An airlock's inner door rises into a tall, gas-tight acrylic well. This part closes the well's top.

Datum: the well's top face, its open end and its rear wall. The two side walls stand 350 mm apart. From the airlock's wall to the open end is 135 mm. That end presses on a foam gasket, whose strip reaches from the top face 20 mm down. The door and its carrier rise to 23 mm below the top face, and stay at least 105 mm from the open end. A 10 mm upright plate is joined across the top, 84 to 94 mm from the open end.

Two bulkhead unions for the door's gas cylinder pass through, 35 mm from the open end, and 30 and 70 mm from the rear wall. Their thread is M12, 30 mm long, with a 6 mm nut. Pressure stays within 5 mbar of the room's, at up to 40 °C. We need 100 a year.

Pressure hardly matters here: 5 mbar on this area is about 24 N. The gasket sets the thickness. Its strip is 20 mm high, so a thinner roof would leave part of it unsupported, and the rising door forbids more than 23 mm. Standard 20 mm sheet fits both limits and leaves 3 mm above the door.

It is acrylic, like the well, so that all its joints can be cemented gas-tight, and 20 mm edges give them width. The piece is a plain rectangle, 135 x 350 mm, filling the space between the walls. Its top is flat, which lets the upright plate be cemented across it.

Two 12.5 mm holes take the M12 unions. Sheet and nut use 26 mm of the 30 mm thread. The holes keep 24 mm of acrylic to the rear edge. Outline and holes are routed in one set-up.

CAD program (OpenSCAD, mm):

```openscad
// Well roof. The open end is at x = -305, the rear wall at y = 630.
// z = 0 is the underside, and the top face is at z = 20.

$fn = 96;

CHAMBER_X = -300;
CHAMBER_W = 880;
MODULE_GAP = 2;
LOCK_X = 447;
THICK = 20;
LOCK_IN = 150;
FRAME_Y = 240;
BOX_Y = FRAME_Y + THICK;
WELL = [BOX_Y, 650, 45, 555];  // the well in which the inner door rises
WELL_X = CHAMBER_X + CHAMBER_W / 2 + MODULE_GAP - LOCK_X;
WELL_L = -LOCK_IN - THICK - WELL_X;
WELL_UNIONS = [[-270, 560], [-270, 600]];
CLEARANCE_12 = 12.5;

module rect(x0, x1, y0, y1) {
    translate([x0, y0])
        square([x1 - x0, y1 - y0]);
}

module circles(points, d) {
    for (p = points)
        translate(p)
            circle(d = d);
}

linear_extrude(THICK)
    difference() {
        rect(WELL_X, WELL_X + WELL_L, WELL[0] + THICK, WELL[1] - THICK);
        circles(WELL_UNIONS, CLEARANCE_12);
    }
```
